- Job: on top of a servo motor, this box turns the leads from upright to level and holds the receptacle. Sizes in mm from the centre of its underside, x towards the plug, z up.
- Below: plate 71 along x and 90 along y, with an opening 50 by 44; four M5 screws at x = ±31, y = ±31; gasket between.
- Receptacle: axis at z = 26.5; flange 50.8 square, its back at x = 37.8 with a gasket closed to 0.8; M3 screws on a 39.7 square; body 40 across reaching 8 behind the flange, contacts 14.
- Leads: four of 6.5 across, three of them rising near x = 0, bend radius about 20.
- Height limit: 69.
- Coolant and chips, IP65; pulled and knocked by the cable.
- 2,000 a year.

A thin-walled hood with a square flange on one side would be mostly chips if milled, so it is die cast in A380. One slide forms the receptacle's opening. The walls are 3 mm with 2.5° of draft, and the sealing faces are machined. The back of the square flange leans by 1°, because upright it would have no draft over the 47 mm above the foot and would drag in the die. This makes the flange 4 mm thick at the top and 4.8 mm at the foot.

The room inside is about 45 mm long behind the contacts, enough for the thick leads to turn. The front wall is about 9 mm, because the M3 screws are tapped 4.5 mm deep into it and must not break through and leak. Its drafted opening clears the receptacle by at least 0.25 mm.

The front face is drawn up as a square to match the receptacle's flange and gasket; it makes the box 51.9 mm high. The foot is 71 mm square and 5 mm thick. Its screws stand outside the walls, where a key reaches them from above, and their square pattern allows the box to be turned by quarters.

The part in FreeCAD (millimetres):

```python
"""Connector box."""

import math
import FreeCAD as App
import Part
from FreeCAD import Vector

DRAFT = 2
BASE_L = 71
BOX_HOLE = 5.5
FOOT_T, FOOT_R, FOOT_PITCH = 5, 3, 62
BOX_W, BOX_H, BOX_R, BOX_WALL, BOX_DRAFT, BOX_FRONT, BOX_FRONT_WALL, BOX_BORE = 49, 49.5, 3, 3, 2.5, 37, 9, 41
SOCKET_Z = 26.5
SOCKET_SQUARE = 50.8
SOCKET_T = 4
SOCKET_PITCH = 39.7
SOCKET_SCREW_D = 3
SOCKET_THREAD = 4.5
PITCH = {3: 0.5, 4: 0.7, 5: 0.8, 6: 1, 8: 1.25, 10: 1.5, 12: 1.75}


def grid(dx, dy):
    return [(dx / 2, dy / 2), (-dx / 2, dy / 2), (-dx / 2, -dy / 2), (dx / 2, -dy / 2)]


def polygon(points):
    return Part.makePolygon(points + points[:1])


def drill_depth(d, thread):
    return thread + 3 * PITCH[d]


def drilled(d, depth, thread_d, thread):
    """The room of a blind hole below z = 0, with the drill's point and the thread at its major diameter."""
    section = [(0, 0), (thread_d / 2, 0), (thread_d / 2, -thread), (d / 2, -thread),
               (d / 2, -depth), (0, -depth - d / 2 * math.tan(math.radians(20)))]
    face = Part.Face(polygon([Vector(r, 0, z) for r, z in section]))
    return face.revolve(Vector(0, 0, 0), Vector(0, 0, 1), 360)


def tap_drill(d):
    return round(d - PITCH[d] + 0.01, 1)


def tapped(d, thread):
    return drilled(tap_drill(d), drill_depth(d, thread), d, thread)


def holes(hole, points, way):
    """The room of one hole at each point; way is the direction out of the face."""
    turn = App.Rotation(Vector(0, 0, 1), way)
    return [hole.transformed(App.Placement(point, turn).toMatrix()) for point in points]


def lean(height, angle=DRAFT):
    return height * math.tan(math.radians(angle))


FOOT_SCREWS = grid(FOOT_PITCH, FOOT_PITCH)
SOCKET_SCREWS = grid(SOCKET_PITCH, SOCKET_PITCH)


def rounded_square(side, radius, z):
    """The outline of a square with rounded corners, at height z."""
    centres = grid(side - 2 * radius, side - 2 * radius)
    arcs = [Part.makeCircle(radius, Vector(x, y, z), Vector(0, 0, 1), 90 * k, 90 * k + 90)
            for k, (x, y) in enumerate(centres)]
    edges = []
    for k, arc in enumerate(arcs):
        following = arcs[(k + 1) % 4]
        edges += [arc, Part.makeLine(arc.Vertexes[-1].Point, following.Vertexes[0].Point)]
    return Part.Wire(edges)


def drafted_block(back, front, width, height, radius):
    """A block on z = 0 that narrows upward, with its upper edges rounded."""
    outlines = []
    for z in (0, height):
        inset = lean(z, BOX_DRAFT)
        x0, x1, y = back + inset, front - inset, width / 2 - inset
        outlines.append(polygon([Vector(x0, -y, z), Vector(x1, -y, z), Vector(x1, y, z), Vector(x0, y, z)]))
    block = Part.makeLoft(outlines, True, True)
    return block.makeFillet(radius, [e for e in block.Edges if e.CenterOfMass.z > 1])


def box_room():
    return drafted_block(-BOX_W / 2 + BOX_WALL, BOX_FRONT - BOX_FRONT_WALL + 1, BOX_W - 2 * BOX_WALL, BOX_H - BOX_WALL, 1.5)


def box_outside():
    flange_x, flange_h = BOX_FRONT - SOCKET_T, SOCKET_Z + SOCKET_SQUARE / 2
    foot_y, top_y = SOCKET_SQUARE / 2 + 0.6, SOCKET_SQUARE / 2 - 0.3
    x = flange_x - 1
    outline = polygon([Vector(x, -foot_y, 0), Vector(x, foot_y, 0), Vector(x, top_y, flange_h), Vector(x, -top_y, flange_h)])
    flange = Part.Face(outline).extrude(Vector(SOCKET_T + 1, 0, 0))
    flange = flange.makeFillet(BOX_R, [e for e in flange.Edges
                                       if e.CenterOfMass.z > flange_h - 0.01 and abs(e.CenterOfMass.y) > 1])
    # the back leans by 1 degree, to leave the die
    side = polygon([Vector(flange_x - lean(flange_h, 1), -BASE_L / 2, 0), Vector(BOX_FRONT, -BASE_L / 2, 0),
                    Vector(BOX_FRONT, -BASE_L / 2, flange_h), Vector(flange_x, -BASE_L / 2, flange_h)])
    flange = flange.common(Part.Face(side).extrude(Vector(0, BASE_L, 0)))

    inset = lean(FOOT_T, BOX_DRAFT)
    foot = Part.makeLoft([rounded_square(BASE_L, FOOT_R, 0),
                          rounded_square(BASE_L - 2 * inset, FOOT_R - inset, FOOT_T)], True, True)
    block = drafted_block(-BOX_W / 2, BOX_FRONT + 8, BOX_W, BOX_H, BOX_R)
    block = block.cut(Part.makeBox(20, BASE_L, BOX_H + 2, Vector(flange_x + 1, -BASE_L / 2, -1)))
    box = foot.fuse(block).removeSplitter().fuse(flange).removeSplitter()
    return box.makeFillet(1, [e for e in box.Edges
                              if abs(e.CenterOfMass.z - FOOT_T) < 0.01
                              and max(abs(e.CenterOfMass.x), abs(e.CenterOfMass.y)) < BOX_W / 2 + 1])


def box_mouth(length):
    """The drafted opening for the receptacle."""
    return Part.makeCone(BOX_BORE / 2 - lean(12), BOX_BORE / 2 + lean(length - 12), length,
                         Vector(BOX_FRONT - 12, 0, SOCKET_Z), Vector(1, 0, 0))


box = box_outside()
box = box.cut(box_room()).cut(box_mouth(12))
for x, y in FOOT_SCREWS:
    box = box.cut(Part.makeCylinder(BOX_HOLE / 2, FOOT_T + 2, Vector(x, y, -1)))
for hole in holes(tapped(SOCKET_SCREW_D, SOCKET_THREAD), [Vector(BOX_FRONT, y, SOCKET_Z + z) for y, z in SOCKET_SCREWS], Vector(1, 0, 0)):
    box = box.cut(hole)

result = box.removeSplitter()
Part.show(result)
```
